On each wheel leg of a greenhouse robot, an axle nut and the motor's lead stick out on the inboard side. Design the piece that protects them and guides the lead upward.

Datum: the axle's centre on the leg's flat face. The leg is 50 mm wide, with a round end of 25 mm radius about the axle, and runs on upward. It has two M4 threads, 8 mm deep, 42 mm above the axle and 16 mm to each side.

The washer is 28 mm across, the nut 21 across flats; the axle's end stands 11 mm off the face. A 5 mm lead comes out of it slanting upward at 45 degrees, bends at a radius of 15 mm and rises on the centre line, 17.5 mm off the face.

The leg swings past the body when it steers, so stay within 35 mm of the face. Expect mist, splashes and knocks from hoses. 40 a year.

This is a hollow block with a channel, in a number too small for a mould, so it is printed in PA12. The nylon takes knocks without cracking.

Its outline follows the leg: 50 mm wide, round about the axle, and up to 56 mm above it. It is 26 mm deep. The pocket is 23.5 mm deep, which leaves 3.5 mm over the lead's outer side, and the walls are 2.5 mm.

From the pocket a channel 12 mm wide runs out through the top. It holds the 5 mm lead near the centre line and lets it leave upward, with room for the cover to go on over a lead that is already fitted. Splashes get in there too. In a pocket closed below, water would gather 19 mm deep, up to the bore in the axle's end, and follow the lead into the motor, so a notch drains it through the wall at its lowest point, 6 mm wide and 6 mm deep from the leg's face. The notch does not stop drops that run down the lead itself, which slopes down into the bore, so the lead must also be sealed into the bore's mouth with silicone before the cover goes on.

To each side of the channel the block stays solid for the M4 screws. Their heads sit 17 mm above the leg's face, sunk below the outer surface, so that nothing catches on them. The outer edges are rounded by 2 mm.

The part in build123d (millimetres):

```python
"""Axle cover."""

from functools import cache
from build123d import *

CLEAR = {2: 2.4, 2.5: 2.9, 3: 3.4, 4: 4.5, 5: 5.5, 6: 6.6}
COUNTERBORE = {2.5: 4.9, 3: 5.9, 4: 7.5, 5: 9, 6: 11}  # each leaves the head at least the play that the hole leaves the shank
TYRE_D = 200
AXLE_Z = TYRE_D / 2
LEG_W = 50
LEG_OUT = 79
AXLE_COVER_T, AXLE_COVER_TOP = 26, 156
SHELL = 2.5
DRAIN = 6  # width of the notch under the pocket, and its depth from the leg's face
DOWN = (Align.CENTER, Align.CENTER, Align.MAX)
PX = (1, 0, 0)
PZ = (0, 0, 1)
SIDES = (-1, 1)
CUT = Mode.SUBTRACT


def spot(x, y, z, way=PZ):
    """A place on a face; its z axis points out of the material."""
    return Location(Plane((x, y, z), z_dir=way))


def moved(places, by):
    """The same places, further out along their own axes."""
    return [p * Pos(0, 0, by) for p in places]


def drill(places, d, depth):
    with Locations(*places):
        Cylinder(d / 2, depth, align=DOWN, mode=CUT)


def counterbore(seats, m, grip, head, more=0):
    """Clearance holes below the seats, room for the heads above them."""
    drill(seats, CLEAR[m] + more, grip)
    drill(moved(seats, head), COUNTERBORE[m] + more, head)


AXLE_COVER_SCREWS = [spot(LEG_OUT, s * 16, AXLE_COVER_TOP - 14, PX) for s in SIDES]


def leg_side(top):
    """The leg and its cover seen along the axle."""
    with BuildSketch(Plane.YZ) as side:
        with Locations((0, AXLE_Z)):
            Circle(LEG_W / 2)
            Rectangle(LEG_W, top - AXLE_Z, align=(Align.CENTER, Align.MIN))
    return side.sketch


@cache
def make_axle_cover():
    """Hides the axle nut and turns the motor's lead upward.

    The axle's centre on the leg's face lies at (79, 0, 100); x points away from the leg, z up.
    """
    with BuildPart() as cover:
        extrude(leg_side(AXLE_COVER_TOP).moved(Pos(LEG_OUT, 0, 0)), AXLE_COVER_T, dir=PX)
        fillet(cover.faces().sort_by(Axis.X)[-1].edges(), 2)
        with BuildSketch(Plane.YZ.offset(LEG_OUT)):
            with Locations((0, AXLE_Z)):
                Circle(LEG_W / 2 - SHELL)
                Rectangle(LEG_W - 2 * SHELL, 32, align=(Align.CENTER, Align.MIN))
                Rectangle(12, AXLE_COVER_TOP, align=(Align.CENTER, Align.MIN))
        extrude(amount=AXLE_COVER_T - SHELL, mode=CUT)
        with Locations((LEG_OUT, 0, AXLE_Z - LEG_W / 2)):  # drains the pocket at its lowest point
            Box(2 * DRAIN, DRAIN, 4 * SHELL, mode=CUT)
        counterbore(moved(AXLE_COVER_SCREWS, 17), 4, 17, AXLE_COVER_T)
    return cover.part


result = make_axle_cover()
```
